This is the front of a 2.7 kg aircraft's fuselage; it holds the battery and admits cooling air. Positions run aft from its front face and up from the belly line. At 236 mm it is glued to a section 124 mm wide and 130 mm high, open above 84 mm for a lid. Two lips on that section, 3 mm long and 3.2 mm inside its outline, reach into this piece from 23 to 76 mm up. The lid's hook, 16 mm wide with an 11.8 mm inner radius, swings about a cross axis at 25 mm, 109 mm up. A payload plate takes four M3 screws from the front, at ±38.5 mm (56 mm up) and on the centreline (29 and 92.5 mm up). A battery tray lies 32 mm up, with M3 screws at 88 mm (±35) and 204 mm (±42), and presses down with 60 N in landings. A 24 × 3 mm landing shoe starts at 170 mm, with an M3 screw at 190 mm. Sun, 60 °C and knocks are normal. Sixty are needed a year, on machines that take 250 mm.

Sun and heat point to ASA, and 236 mm fits the machine if the piece is printed standing on its front rim. The skin is two beads, 0.8 mm. It doubles to 1.6 mm on the brow, along the sides and under the belly, where the nose is knocked or flattest.

The 2.4 mm rim leaves a wide mouth for air, with four lugs for the payload plate's screws. A dished scoop on each side lets in more air through a gill under its upper lip.

Two ledges along the skin carry the tray, and the bosses for its inserts grow from the sides at 45°, so they need no support. A round knuckle under the brow takes the lid's hook. Above the shoe, the skin is 1.6 mm and an inner floor on webs and braces spreads the landing load. The floor falls from 22 mm at the rear joint to about 8 mm, some 120 mm further forward, where it sinks into the belly.

The model, in build123d:

```python
"""Nose. x lies across, y aft and z up from the belly line; the front face is at y = -356."""

import functools
import math
from build123d import *

SKIN = 0.8  # two beads; all skins and webs
LOADED_WALL = 1.6  # four beads; the skin where it takes knocks or is flattest, and the scoops' walls
INSERT_D = 4
INSERT_HOLE = 6
M3_CLEAR = 3.4
POD = [(-356, 44, 100, 23), (-325, 50, 111, 17), (-270, 56, 123, 10), (-200, 59, 129, 3), (-120, 62, 130, 0), (-60, 63, 130, 1),
       (-20, 63, 128, 6), (10, 61, 121, 11), (42, 58, 111, 16), (80, 55, 105, 21), (120, 52, 106, 26), (170, 49, 111, 31),
       (216, 47, 112, 35), (290, 42, 108, 40), (364, 38, 104, 45), (420, 34, 101, 50), (470, 31, 99.5, 54), (520, 29, 99, 56), (578, 28, 98.5, 56)]
NOSE_Y = -356
POD_Y = -120
FRAME_T = 1.5
FRAME_W = 4.4
SOCKET_W = 3
SPIGOT_LONG = 3
BROW = (-282, 76)  # y, z: ahead of and above it the skin is thick, and carries the hatch's knuckle
BAND_W = 16
WAIST_Z = 66
TRAY_Z, TRAY = 32, [(-340, 31), (-105, 45)]  # underside; y and half width of each end
RAIL_T = 1.2
RAIL_LAP = 3.5
TRAY_SCREWS = [(35, -268), (42, -152)]
SHOE_T = 3
SHOE_SCREWS = (-166, -104, -68)
SOLE_T, FLOOR_Z, KEEL_X, BRACE_FOOT = 1.6, 22, 12.5, (31, 8)  # x, z where a brace meets the skin
KEEL_END, KEEL_TOE = (-260, 6), -215  # y, z: ahead of the rear joint the floor sinks into the belly; ahead of KEEL_TOE the keel is solid
KEEL_BEAD = 2.4  # fills the wedges where floor, web and brace meet
RIM_T = 2.4
RIM_W = 5
LUG_R = 5
NOSE_SCREWS = [(38.5, 56), (-38.5, 56), (0, 92.5), (0, 29)]
SCOOP = [(-335, 63.5, 6.5, 49.3, 50), (-327, 64, 8.5, 48.5, 50), (-317, 65, 9, 48, 51), (-305, 64.5, 7.5, 48.2, 52.5), (-295, 63.5, 5.5, 49.3, 54), (-287, 62.7, 3.2, 51.7, 55), (-282, 62.3, 1.5, 55.4, 57)]
SCOOP_GILL = [(-316, 71.5), (-293, 66.8), (-284, 80), (-316, 80)]  # y, z: the air goes in under the upper lip
RAMP, SILL_FRONT, SILL_REAR, SLANT = (-344, 120), (-311, 90), (-38, 81), (-20.5, 140)  # y, z of the front hatch's edge
SILL = [(-321.5, 26), (-311, 39), (-270, 45.5), (-200, 50), (-120, 53.5), (-38, 55)]  # y, half width of the opening
SILL_T = 1.2
KNUCKLES = [(-331, 109.2, 11.5, 16), (60.3, 113.3, 4, 10)]  # y, z of a hatch's front edge; radius and width of the knuckle under it; only the first row is used here
TONGUE_T = 2.2
TONGUE_PLAY = 0.3
TONGUE_RELIEF = 2
TONGUE_TIP = -85


def fair(rows, at):
    """The row at that place, on curves that pass through the given rows and never overshoot them."""
    k = min(max(sum(row[0] <= at for row in rows) - 1, 0), len(rows) - 2)
    step = rows[k + 1][0] - rows[k][0]
    t, out = (at - rows[k][0]) / step, []
    for column in range(1, len(rows[0])):
        rates = [(b[column] - a[column]) / (b[0] - a[0]) for a, b in zip(rows, rows[1:])]
        slopes = [rates[0], *(2 * p * q / (p + q) if p * q > 0 else 0 for p, q in zip(rates, rates[1:])), rates[-1]]
        out.append((1 + 2 * t) * (1 - t) ** 2 * rows[k][column] + t * t * (3 - 2 * t) * rows[k + 1][column]
                   + step * t * (1 - t) * ((1 - t) * slopes[k] - t * slopes[k + 1]))
    return out


def steps(start, end, count):
    return [start + (end - start) * k / count for k in range(count + 1)]


def tan(degrees):
    return math.tan(math.radians(degrees))


def block(x=(-1000, 1000), y=(-1000, 1000), z=(-200, 400)):
    (x0, x1), (y0, y1), (z0, z1) = sorted(x), sorted(y), sorted(z)
    return Solid.make_box(x1 - x0, y1 - y0, z1 - z0, Plane(origin=(x0, y0, z0)))


def bar(start, end, diameter):
    way = Vector(end) - Vector(start)
    return Solid.make_cylinder(diameter / 2, way.length, Plane(origin=start, z_dir=way))


def across(points, x):
    """An outline of y, z points, drawn out along x."""
    return Solid.extrude(Face(Wire.make_polygon([(x[0], y, z) for y, z in points])), (x[1] - x[0], 0, 0))


def upright(points, z):
    """An outline of x, y points, drawn out along z."""
    return Solid.extrude(Face(Wire.make_polygon([(x, y, z[0]) for x, y in points])), (0, 0, z[1] - z[0]))


def plan(rows, grow=0.0):
    """The x, y outline of rows (y, half width)."""
    return [(w + grow, y) for y, w in rows] + [(-w - grow, y) for y, w in reversed(rows)]


TRAY_HOLES = [(side * x, y) for x, y in TRAY_SCREWS for side in (1, -1)]


def hoop(y, inset=0.0, at=None):
    """The fuselage's section at y, drawn at y or at another place."""
    here, next_to = fair(POD, y), fair(POD, y + 0.1)
    width, crown, belly = (v + way * inset * math.hypot(1, (n - v) / 0.1) for v, n, way in zip(here, next_to, (-1, -1, 1)))
    high = (crown - belly) / 2
    point = lambda a: Vector(width * math.sin(a), y if at is None else at, belly + high * (1 - math.cos(a)))
    handle = lambda a: Vector(width * math.cos(a), 0, high * math.sin(a)) * (4 / 3 * tan(22.5))
    turns = [math.radians(a) for a in range(45, 410, 90)]
    return Wire([Edge.make_bezier(point(a), point(a) + handle(a), point(b) - handle(b), point(b)) for a, b in zip(turns, turns[1:])])


@functools.cache
def pod(y0, y1, inset=0.0):
    """The fuselage's body; with inset, the room inside it, which runs past both ends."""
    past = 1 if inset else 0
    return Solid.make_loft([hoop(y, inset) for y in steps(y0 - past, y1 + past, max(round((y1 - y0) / 24), 5))])


def oval(y, inset, y0, y1):
    return Solid.extrude(Face(hoop(y, inset, at=y0)), (0, y1 - y0, 0))


def top_frame(y, way, width=FRAME_W):
    """A glue frame at the upper end, carried on a corbel some 50 degrees steep."""
    foot = y + way * (FRAME_T + 1.2 * width)
    bore = Solid.make_loft([hoop(y, width, at=y - 3 * way), hoop(y, width, at=y + way * FRAME_T), hoop(foot, 0.2)], ruled=True)
    return block(y=(y - 2 * way, foot - 0.1 * way)) - bore


def rails(z, rows, y):
    """Two ledges along the skin that carry a tray."""
    (y0, w0), (y1, w1) = rows
    half = lambda at: w0 + (w1 - w0) * (at - y0) / (y1 - y0) - RAIL_LAP
    between = [(y[0] - 1, half(y[0]) + 8), (y[0] + 7, half(y[0] + 7)), (y[1] + 1, half(y[1] + 1))]
    return block(y=y, z=(z - RAIL_T, z)) - upright(plan(between), (z - 5, z + 5))


def tray_boss(x, y):
    """Under a rail, round an insert; it grows from the skin at 45 degrees."""
    side, inner = math.copysign(1, x), abs(x) - INSERT_D
    return upright([(side * u, y + v) for u, v in ((inner, -INSERT_D), (inner + 24, -INSERT_D - 24), (inner + 24, INSERT_D), (inner, INSERT_D))], (TRAY_Z - INSERT_HOLE - 1.2, TRAY_Z))


def keel(y, z):
    """Floor, webs and braces, from the seam between nose and pod to where the floor lies at y, z."""
    with BuildSketch(Plane.XZ.offset(-POD_Y)) as section:
        with Locations((0, FLOOR_Z)):
            Rectangle(140, SKIN, align=(Align.CENTER, Align.MAX))
        for side in (1, -1):
            head = Vector(side * KEEL_X, FLOOR_Z - SKIN / 2)
            for foot in (Vector(side * KEEL_X, 0), Vector(side * BRACE_FOOT[0], BRACE_FOOT[1])):
                with Locations(head):
                    Rectangle(40, SKIN, rotation=math.degrees(math.atan2(foot.Y - head.Y, foot.X - head.X)), align=(Align.MIN, Align.CENTER))
            with Locations(head):
                Circle(KEEL_BEAD)
        with Locations((0, FLOOR_Z)):
            Rectangle(140, 2 * KEEL_BEAD, align=(Align.CENTER, Align.MIN), mode=Mode.SUBTRACT)
    run = Vector(0, y - POD_Y, z - FLOOR_Z)
    return Solid.extrude(section.sketch.face().moved(Location(run * -0.03)), run * 1.06)


def keel_toe():
    """Where the keel's cells would be slivers."""
    (front, low), under = KEEL_END, SKIN / 2
    high = low + (FLOOR_Z - low) * (KEEL_TOE - front) / (POD_Y - front)
    return across([(front, -5), (front, low - under), (KEEL_TOE, high - under), (KEEL_TOE, -5)], (-60, 60))


def sole(*screws):
    """The thick skin over the shoe, with a boss for each of its inserts."""
    foot, top = SHOE_T + SOLE_T - 1, SHOE_T + INSERT_HOLE + 1.6
    reach = INSERT_D + top - foot
    return [block(z=(-5, SHOE_T + SOLE_T)), *(across([(y - reach, foot), (y - INSERT_D, top), (y + INSERT_D, top), (y + reach, foot)], (-INSERT_D - 0.4, INSERT_D + 0.4)) for y in screws)]


def shoe_seat(*screws):
    return [block(z=(-5, SHOE_T)), *(bar((0, y, 0), (0, y, SHOE_T + INSERT_HOLE), INSERT_D) for y in screws)]


def hatch_cut(ramp=0.0, sill=0.0, slant=0.0):
    """All that lies above the front hatch's edge; ramp and slant move its ends aft, sill lifts its sides."""
    fall = (SILL_REAR[1] - SILL_FRONT[1]) / (SILL_REAR[0] - SILL_FRONT[0])
    moved = lambda p, aft: (p[0] + aft, p[1] + sill + aft * fall)
    return across([moved(RAMP, ramp), moved(SILL_FRONT, ramp), moved(SILL_REAR, slant), moved(SLANT, slant), (RAMP[0], SLANT[1] + sill)], (-80, 80))


def sill():
    """The ledge round the front hatch's opening."""
    return hatch_cut(ramp=-SILL_T, sill=-SILL_T, slant=25) - upright(plan([*SILL, (10, SILL[-1][1])]), (60, 150))


def knuckle(y, z, radius, wide):
    """The round boss that a hatch's tongue hooks under; it runs out forward at 45 degrees."""
    return bar((-wide / 2, y, z), (wide / 2, y, z), 2 * radius) + across([(y, z), (y - 1.414 * radius, z), (y - 0.7 * radius, z - 0.7 * radius)], (-wide / 2, wide / 2))


def tongue(y, z, radius, wide, root, grow=0.0):
    """A part of a ring round a knuckle, from the angle root down to the tip; grown, it is the notch that it passes."""
    inner, outer = radius + TONGUE_PLAY - grow, radius + TONGUE_PLAY + TONGUE_T + (TONGUE_RELIEF if grow else 0)
    face = Face(Wire.make_polygon([(x, y + r, z) for x, r in ((-wide / 2 - grow, inner), (wide / 2 + grow, inner), (wide / 2 + grow, outer), (-wide / 2 - grow, outer))]))
    axis = Axis((0, y, z), (1, 0, 0))
    return Solid.revolve(face.rotate(axis, TONGUE_TIP), root - TONGUE_TIP, axis)


def scoop(side, grow=0.0):
    """The dish; grown, it is the wall behind it."""
    sections = []
    for y in steps(SCOOP[0][0], SCOOP[-1][0], 14):
        z, half, floor, rim = fair(SCOOP, y)
        slope = (fair(SCOOP, y + 0.1)[2] - floor) / 0.1
        high, deep = half + 1.1 * grow, rim - floor + grow * math.hypot(1, slope)
        point = lambda a: Vector(side * (rim - deep * math.cos(a)), y, z + high * math.sin(a))
        dish = Edge.make_spline([point(a) for a in steps(-1.8, 1.8, 12)], parameters=list(range(13)))
        outside = Vector(side * 70, y, z)
        sections.append(Wire([dish, Edge.make_line(dish @ 1, outside), Edge.make_line(outside, dish @ 0)]))
    return Solid.make_loft(sections)


@functools.cache
def make_nose():
    with BuildPart() as room:
        add(pod(NOSE_Y, POD_Y, SKIN))
        add(block(y=(NOSE_Y - 2, NOSE_Y + RIM_T)), mode=Mode.SUBTRACT)
        add(top_frame(POD_Y, -1, SOCKET_W), mode=Mode.SUBTRACT)
        add(sill() - oval(NOSE_Y + RIM_T, 1, NOSE_Y, POD_Y), mode=Mode.SUBTRACT)
        add(knuckle(*KNUCKLES[0]), mode=Mode.SUBTRACT)
        sides = block(y=(NOSE_Y, POD_Y), z=(WAIST_Z - BAND_W / 2, WAIST_Z + BAND_W / 2)) - across(SCOOP_GILL, (-80, 80))
        for thick in (block(y=(NOSE_Y, BROW[0]), z=(BROW[1], 140)), sides, block((-BAND_W / 2, BAND_W / 2), (NOSE_Y, KEEL_TOE), (0, TRAY_Z))):
            add(thick - pod(NOSE_Y, POD_Y, LOADED_WALL), mode=Mode.SUBTRACT)
        add(rails(TRAY_Z, TRAY, (TRAY[0][0] - 7, POD_Y - SPIGOT_LONG - 0.5)), mode=Mode.SUBTRACT)
        add([tray_boss(x, y) for x, y in TRAY_HOLES], mode=Mode.SUBTRACT)
        add(keel(*KEEL_END), mode=Mode.SUBTRACT)
        add(keel_toe(), mode=Mode.SUBTRACT)
        add(sole(*SHOE_SCREWS[:1]), mode=Mode.SUBTRACT)
        for side in (1, -1):
            add(scoop(side, LOADED_WALL) - across(SCOOP_GILL, (-80, 80)), mode=Mode.SUBTRACT)
    with BuildPart() as nose:
        add(pod(NOSE_Y, POD_Y))
        add(room.part, mode=Mode.SUBTRACT)
        add(hatch_cut(), mode=Mode.SUBTRACT)
        add([scoop(1), scoop(-1), tongue(*KNUCKLES[0], root=-20, grow=0.25)], mode=Mode.SUBTRACT)
        add(shoe_seat(*SHOE_SCREWS[:1]), mode=Mode.SUBTRACT)
        add([bar((x, y, TRAY_Z - INSERT_HOLE), (x, y, TRAY_Z + 1), INSERT_D) for x, y in TRAY_HOLES], mode=Mode.SUBTRACT)
        with BuildSketch(Plane.XZ.offset(-NOSE_Y)):  # the mouth, with four lugs
            width, crown, belly = POD[0][1:]
            with Locations((0, (crown + belly) / 2)):
                Ellipse(width - RIM_W, (crown - belly) / 2 - RIM_W)
            with Locations(*NOSE_SCREWS):
                Circle(LUG_R, mode=Mode.SUBTRACT)
                Circle(M3_CLEAR / 2)
        extrude(amount=-RIM_T, mode=Mode.SUBTRACT)
    return nose.part


result = make_nose()
```
